Four small circuit boards sense how our multicopter moves. They must sit together on one plate, kept apart from the rotors' vibration by rubber mounts.

Datum: the plate's centre. The four rubber mounts stand on a shelf at the corners of a 136 mm square. They are 15 mm across and 15 mm high and have M4 threads on top. Each board is 60 mm square, with M3 holes on a 51 mm square, and stands on clinched stand-offs 8 mm high. These need 4.2 mm holes in sheet of at least 1 mm. It must be possible to take the plate out with all the boards on it.

Other units leave a clear space 180 mm square. The boards weigh little; the rotors turn at about 50 times a second in hover. Ten a year.

The plate only has to hold the boards in fixed positions to each other, so a flat sheet will do. I cut it by laser from 1.5 mm 5052-H32, which is soft enough for the stand-offs to clinch into. It weighs about 90 g.

The boards sit two by two with their centres 32 mm from the axes, which leaves 4 mm between them. Their outer edges are 62 mm from the middle. The M4 heads over the rubber mounts begin at 64 mm, so a key reaches them from above with all the boards in place.

At 150 mm square the plate just about covers the mounts and stays well inside the 180 mm space. It has sixteen 4.2 mm holes for stand-offs and four of 4.5 mm for the M4 screws, with corners rounded to 7 mm. 
The rubber mounts are too stiff for so light a load. Plate, boards and screws weigh about 0.2 kg together. In common rubber, with a shear modulus of 0.6 N/mm², each mount has 0.6 x 177 / 15 = 7 N/mm sideways, so the plate sways at about 60 Hz. That is so near the rotors' 50 Hz that the boards would shake about three times as much as the shelf. So I ask the designer who picks the mounts for softer ones, hollow or of gel, with the same size and M4 threads and at most 0.4 N/mm each in every direction. The plate fits them as it is, and must not fly on the common ones. It then sways at 14 Hz, and about a tenth of the shelf's sideways shaking reaches the boards. It twists faster, at about 25 Hz, because the mounts stand 96 mm from the middle and the weight only some 56 mm; about a third of the shelf's twisting gets through. With 1.2 N/mm each the plate would sway at 25 Hz, but twist at about 43 Hz, again too near the rotors' 50 Hz. How well the mounts damp the rotors' 50 Hz must be measured in a hover.

The part in CadQuery (millimetres):

```python
"""Raft. The damped plate under the four stabilisers."""

import cadquery as cq

SIDES = (-1, 1)
CLEAR = {3: 3.4, 4: 4.5, 5: 5.5, 6: 6.6, 8: 8.5, 10: 10.5}  # clearance holes for screws


def corners_of(u, v):
    return [(a * u, b * v) for a in SIDES for b in SIDES]


STANDOFF_D = 4.2
RAFT = 150
RAFT_T = 1.5
BOBBINS = corners_of(68, 68)  # soft mounts, at most 0.4 N/mm each in every direction
STABILISER_HOLES = corners_of(25.5, 25.5)
STABILISERS_AT = corners_of(32, 32)

raft = (
    cq.Workplane("XY")
    .box(RAFT, RAFT, RAFT_T, centered=(True, True, False))
    .edges("|Z")
    .fillet(7)
    .faces(">Z")
    .workplane(origin=(0, 0, 0))
    .pushPoints(BOBBINS)
    .hole(CLEAR[4])
    .pushPoints([(x + u, y + v) for x, y in STABILISERS_AT for u, v in STABILISER_HOLES])
    .hole(STANDOFF_D)
)

result = raft
```
